This plate closes the free end of a small ball screw stage, carries the screw's free bearing and is the carriage's end stop. Heights count from the base's underside, depths outwards from its end face.
- Base: M4 threads 17 mm each side of centre, 10 high; 3 mm dowels 18 each side, 4 high, standing out 3.
- Bearing: 13 mm outside, axis 42.5 high, lying 1.4 to 6.4 deep; it must slide lengthwise.
- Stop load: 635 N outwards at the axis.
- A clip-on dust cover grips the first 6 mm of depth: 47.4 across from 36.8 to 49.7 high, a groove 39.6 across from 51.5 to 54.5, a bead 42 across above it, top at 58.5. Its end needs covering.
- Stay clear of the mounting surface at height 0, and below tooling that passes at 61.5.
- Indoor use; 2,000 a year.

The stop load decides how this plate is held. Pushed outwards at 42.5 mm, it pivots on its lower edge, so each M4 sees about 635 x 42 / 9.4 / 2 = 1.4 kN. An M4 tightened to 3 N m clamps with about 3.75 kN.

I mill it from 6061-T6, 8 mm thick. The 4.3 mm counterbores then leave 3.7 mm under the heads. Bearing seat and dowel holes are cut from the rear in one set-up, because the dowels put the bearing in line.

The seat is 13.01 mm, a sliding fit, and 6.9 deep. It ends at a 1.1 mm lip, which leaves the bearing 0.5 mm to float as the screw and base warm up.

The inner 6 mm follows the cover's ears, groove and bead. The outer 2 mm is a plain 50 mm wide flange up to 61 mm, which hides the cover's end and stays under the tooling. The lower edge stands 0.3 mm off the mounting surface.

The part in CadQuery (millimetres):

```python
"""End plate. y runs inwards from its outer face, so the base's end face lies at y = 8; z counts up from the base's underside."""

import cadquery as cq

AXIS = 42.5  # the screw's axis above the floor
CLEAR = {2: 2.4, 2.5: 2.9, 3: 3.4, 4: 4.5, 5: 5.5}  # clearance holes
SINK = {2: (4.2, 2.2), 3: (6.2, 3.5), 4: (7.6, 4.3), 5: (9.5, 5.5)}  # counterbores for socket screws: across, deep
LEAD_IN = 0.3  # chamfer at the mouth of seats and bores
BREAK = 0.3  # chamfer round the milled faces
END_SCREW_X = 17
END_SCREW_Z = 10
DOWEL_X = 18
DOWEL_Z = 4
DOWEL_D = 3
DOWEL_HOLE = 4
DOWEL_SLIP = 0.01
PLATE_T, PLATE_R = 8, 2.5
PLATE_FOOT = 0.3  # the plate stays off the user's mounting face
END_W, END_H, END_LIP = 50, 61, 2
END_STEP_Z = 35.5
EAR_X = 23.7
EAR_TOP = 49.7
NOTCH_X, BEAD_X, COVER_TOP = 19.8, 21, 58.5
INSIDE_R = 2.2
B686 = (6, 8.2, 13, 5)
RING_SLIP = 0.01
FREE_LIP = 1.1
FREE_LIP_D = 12
FREE_MOUTH = 13.4


def mirrored(half):
    """The corners (x, y, radius) of an outline, from those of its right half."""
    return half + [(-x, y, r) for x, y, r in reversed(half)]


def outline(corners):
    """A sketch through corners (x, y, radius)."""
    points = [(x, y) for x, y, _ in corners]
    sketch = cq.Sketch().polygon(points + points[:1])
    for x, y, radius in corners:
        sketch = sketch.reset().vertices(cq.selectors.NearestToPointSelector((x, y, 0))).fillet(radius)
    return sketch.reset()


def front(y=0):
    """A face that looks toward the free end; its sketch is (x, z)."""
    return cq.Workplane("XZ", origin=(0, y, 0))


def rear(y=0):
    """A face that looks toward the motor; its sketch is (-x, z)."""
    return cq.Workplane(cq.Plane(origin=(0, y, 0), xDir=(-1, 0, 0), normal=(0, 1, 0)))


def seat(part, points, d, depth):
    """Bores with their lead-in, down from the part's workplane."""
    return part.pushPoints(points).cskHole(d, d + 2 * LEAD_IN, 90, depth)


END_SCREWS = [(s * END_SCREW_X, END_SCREW_Z) for s in (-1, 1)]
DOWELS = [(s * DOWEL_X, DOWEL_Z) for s in (-1, 1)]


def cover_seat():
    """Ear, notch and bead, on which the optional dust cover clips."""
    return [(EAR_X, EAR_TOP, 0.8), (NOTCH_X, EAR_TOP + 1.8, INSIDE_R), (NOTCH_X, COVER_TOP - 4, INSIDE_R), (BEAD_X, COVER_TOP - 2.4, 1), (BEAD_X, COVER_TOP, 1.2)]


def plate_outline(width, height):
    return outline(mirrored([(width / 2, PLATE_FOOT, PLATE_R), (width / 2, height, PLATE_R)]))


def end_plate_body():
    step = END_W / 2 - EAR_X
    return outline(mirrored([(END_W / 2, PLATE_FOOT, PLATE_R), (END_W / 2, END_STEP_Z, 1), (EAR_X, END_STEP_Z + step, INSIDE_R), *cover_seat()]))


lip = front().placeSketch(plate_outline(END_W, END_H)).extrude(-END_LIP)
body = front(END_LIP).placeSketch(end_plate_body()).extrude(-(PLATE_T - END_LIP))
plate = lip.union(body).faces("<Y or >Y").edges().chamfer(BREAK)

plate = (
    plate.copyWorkplane(front())
    .pushPoints([(0, AXIS)])
    .cskHole(FREE_LIP_D, FREE_MOUTH, 90, PLATE_T)
    .pushPoints(END_SCREWS)
    .cboreHole(CLEAR[4], *SINK[4], PLATE_T)
)

plate = plate.copyWorkplane(rear(PLATE_T))
plate = seat(plate, [(0, AXIS)], B686[2] + RING_SLIP, PLATE_T - FREE_LIP)
plate = seat(plate, DOWELS, DOWEL_D + DOWEL_SLIP, DOWEL_HOLE)

result = plate
```
